Seven rivets pass through the bakelite floor of a transformer's tap selector. Behind the floor, each needs a tag that joins it to a wire.

- Rivet: 3 mm shank, rolled over the tag to a rim of 4.6 mm.
- Pocket in the floor's rear face: 6.3 mm wide and 1 mm deep. From the rivet's axis it runs 3.2 mm one way and 6.0 mm the other.
- Arrangement: one rivet in the centre, six on a 12.5 mm radius, 45° apart, with the long ends of their pockets outward. The long end of the centre pocket points 45° past the last of the six. Neighbours on the circle differ by 15 V. The centre rivet carries the input, and with the switch off it differs from the six by up to 220 V. All need at least 2.5 mm of air.
- Wire: 0.75 mm², hooked on before soldering, arriving from behind. 20 mm are free behind the housing.
- A tug on the wire must not turn the tag.
- Current 2.5 A; indoor use; 21,000 a year.

The tag is an L of 0.61 mm brass. Its foot lies in the pocket, 6 mm wide with 0.15 mm of play on each side, so the pocket's walls stop it from turning when the wire is pulled. The other leg stands up at the outer end, 8 mm clear of the housing, where an iron can reach it. Its 2.6 mm eye takes the hooked wire.

The foot's inner corners are cut off by 1.5 mm. Around the 12.5 mm circle the tags crowd together at their inner ends, and square corners would come within 1.7 mm of each other. The cuts open this to 2.9 mm. The centre tag, which can differ from the others by 220 V, stays 3.3 mm from the nearest.

The narrowest section, beside the 3.1 mm rivet hole, is 2.9 x 0.61 = 1.8 mm² and carries 2.5 / 1.8 = 1.4 A/mm².

A progressive die pierces, crops and makes the one bend, at an inside radius about equal to the thickness. Tin plating lets the solder wet it quickly.

CAD program (CadQuery, mm):

```python
"""Solder tag."""

import cadquery as cq

RIVET_D = 3
TAG_T = 0.61
TAG_W = 6
TAG_BEND = 0.6
TAG_OUT = 5.5
TAG_H = 9
EYE_D = 2.6
EYE_INSET = 3

inner_x = TAG_OUT - TAG_T / 2
outer_x = TAG_OUT + TAG_T / 2

tag = (
    cq.Workplane("XZ")
    .polyline([
        (-TAG_W / 2, 0),
        (outer_x, 0),
        (outer_x, TAG_H),
        (inner_x, TAG_H),
        (inner_x, TAG_T),
        (-TAG_W / 2, TAG_T),
    ])
    .close()
    .extrude(TAG_W / 2, both=True)
)

# The bend
tag = tag.edges(cq.selectors.NearestToPointSelector((inner_x, 0, TAG_T))).fillet(TAG_BEND)
tag = tag.edges("|Y and >X and <Z").fillet(TAG_BEND + TAG_T)

# Corners of both ends
tag = tag.edges("(|Z and <X) or (|X and >Z)").chamfer(TAG_W / 4)

# Rivet hole and eye
tag = tag.faces("<Z").workplane(origin=(0, 0, 0)).hole(RIVET_D + 0.1)
tag = tag.faces(">X").workplane(origin=(0, 0, TAG_H - EYE_INSET)).hole(EYE_D)

result = tag
```
